Please design the housing that carries a drive wheel's shaft, so that the gearbox behind it passes on torque only. Measure from the gearbox's face, outward along the axle.

The gearbox has a round register, 34.95 mm across and 3.9 mm high, and four M5 threads on a 48 mm circle. Its body is 64 mm across there; stay inside that. The suspension arm is a plate from 39 to 47 mm with a 32.3 mm hole, and the same four screws come through it.

The shaft's seats place two 6003 bearings (17 x 35 x 10) at 4 to 14 and 27 to 37 mm. A 22 mm spacer turns with the shaft beyond the outer bearing and passes through the arm.

The wheel's middle is at 70.5 mm. Pulling over a sill, it pushes up with at most 215 N and forward with 150 N. Scrubbing sideways there, it pushes up with 168 N and outward with 118 N, the latter 62.5 mm below the axle. Quantity: 200 a year.

The two bearings and the gearbox must share one axis, or the shaft will load the gearbox. The register is practically the bearings' diameter, so I make all three seats a single 35 mm bore, turned in one chucking from 6061 bar.

The wheel load is 262 N, 38.5 mm outboard of the outer bearing, and the bearings are 23 mm apart. The outer one therefore carries 262 × 61.5/23 = 700 N. Scrubbing sideways it carries (168 × 61.5 + 118 × 62.5)/23 = 770 N, which aluminium takes easily.

A 2 mm lip at the far end stops the outer bearing. Its 28 mm mouth leaves 3 mm around the turning spacer. A 32 mm spigot, 5 mm long, centres the housing in the arm. The outside is 60 mm, which leaves over 3 mm of metal on each side of the four 5.5 mm screw holes.

The model, in build123d:

```python
"""Bearing housing."""

import math
from build123d import *

def sin(degrees):
    return math.sin(math.radians(degrees))


def cos(degrees):
    return math.cos(math.radians(degrees))


def ring(radius, count, start=0):
    return [(radius * cos(start + 360 * k / count), radius * sin(start + 360 * k / count)) for k in range(count)]


CLEAR = {3: 3.4, 4: 4.5, 5: 5.5, 6: 6.6, 8: 9, 10: 11}  # clearance holes
LEAD_IN = 0.5
GEARBOX_SCREWS = ring(24, 4, 45)
BEARING = (17, 35, 10)  # 6003
HOUSING_D, HOUSING_L, HOUSING_LIP, HOUSING_SPIGOT, HOUSING_MOUTH = 60, 39, 2, (32, 5), 28


def holes(plane, points, diameter, depth):
    with BuildSketch(plane) as circles:
        with Locations(*points):
            Circle(diameter / 2)
    extrude(circles.sketch, depth, both=True, mode=Mode.SUBTRACT)


def turned(profile, mode=Mode.ADD):
    """A profile of (radius, z), revolved about z."""
    with BuildSketch(Plane.XZ) as section:
        Polygon(*profile, align=None)
    revolve(section.sketch, Axis.Z, mode=mode)


outside, bore, spigot, mouth = HOUSING_D / 2, BEARING[1] / 2, HOUSING_SPIGOT[0] / 2, HOUSING_MOUTH / 2
top, floor = HOUSING_L + HOUSING_SPIGOT[1], HOUSING_L - HOUSING_LIP
with BuildPart() as housing:
    turned([(bore + LEAD_IN, 0), (outside - LEAD_IN, 0), (outside, LEAD_IN), (outside, HOUSING_L - LEAD_IN), (outside - LEAD_IN, HOUSING_L), (spigot, HOUSING_L),
            (spigot, top - LEAD_IN), (spigot - LEAD_IN, top), (mouth, top), (mouth, floor), (bore, floor), (bore, LEAD_IN)])
    holes(Plane.XY, GEARBOX_SCREWS, CLEAR[5], HOUSING_L)

result = housing.part
```
